A pallet truck's lift linkage is tied to the chassis at one point in each fork's line. This part is that fixed point; two links pull on it whenever a load is raised.

Requirements, measured from the pin's axis:
- The chassis plate's top, mild steel, lies 25 mm below.
- The pin is 16 mm and turns in a wrapped bush, 18 mm outside and 20 mm long.
- Two link plates run on the pin, one on each side, with 26 mm between their inner faces. Their eyes have a 16 mm radius. A 2 mm shim on the pin, outside the links, is chosen to suit the plates as rolled.
- A crank eye of 17 mm radius moves between the links, 70.5 mm from the pin.
- The links pull up and rearward, 17 to 25° from vertical, with up to 5.2 kN.
- The second anchor stands on the same axis, 400 mm away. A reamer can reach both from the side.
- Quantity: 600 a year.

The links leave 26 mm, so a 25 mm plate fills the gap with 0.5 mm of play on each side and holds the whole length of the bush. That is for plate of exactly 25 mm: as rolled it may be 1.3 mm thicker, and with its paint it would jam between the links. A thinner shim then lets them stand further apart. Cut from S235 by laser, the anchor needs no machining but its bore.

The foot is 60 mm long and the top 28 mm, with rounded corners. The wide foot gives the welds a base against the rearward part of the pull: 5.2 kN x sin 25° is 2.2 kN, acting 25 mm up. Around the 18 mm bore at least 10.9 mm of steel remains, so the eye sees only 5200 / (2 x 10.9 x 25) = 10 MPa. The bush carries 5200 / (16 x 20) = 16 MPa.

Welding would pull a finished bore out of line with its mate. So the bore is reamed afterwards, through both anchors in one pass, with a 0.5 mm lead-in for the bush. The model shows it finished: the laser cuts it to 16 mm only, and a guided core drill brings both bores into line ahead of the reamer, which would just follow its hole.

The model, in CadQuery:

```python
"""Link anchor, about the middle of its pin's axis: x along the truck, y up, z along the pin."""

import cadquery as cq

LEAD_IN = 0.5
PLATE = 12
HEAVY = 25
ANCHOR_AT = (198, 67)  # the pin's place in the truck, from the fork heel and the floor; the links' eyes pass 9 above the chassis plate, over the 6 mm weld at the anchor's foot
SMALL_PIN = 16
BASE_Z = 30
FLOOR_Z = BASE_Z + PLATE

foot = FLOOR_Z - ANCHOR_AT[1]
anchor = (
    cq.Workplane("XY")
    .polyline([(-30, foot), (30, foot), (14, 20), (-14, 20)])
    .close()
    .extrude(HEAVY / 2, both=True)
    .edges("|Z and >Y")
    .fillet(12)
    .faces(">Z")
    .workplane(origin=(0, 0, 0))
    .cskHole(SMALL_PIN + 2, SMALL_PIN + 2 + 2 * LEAD_IN, 90)
)

result = anchor
```
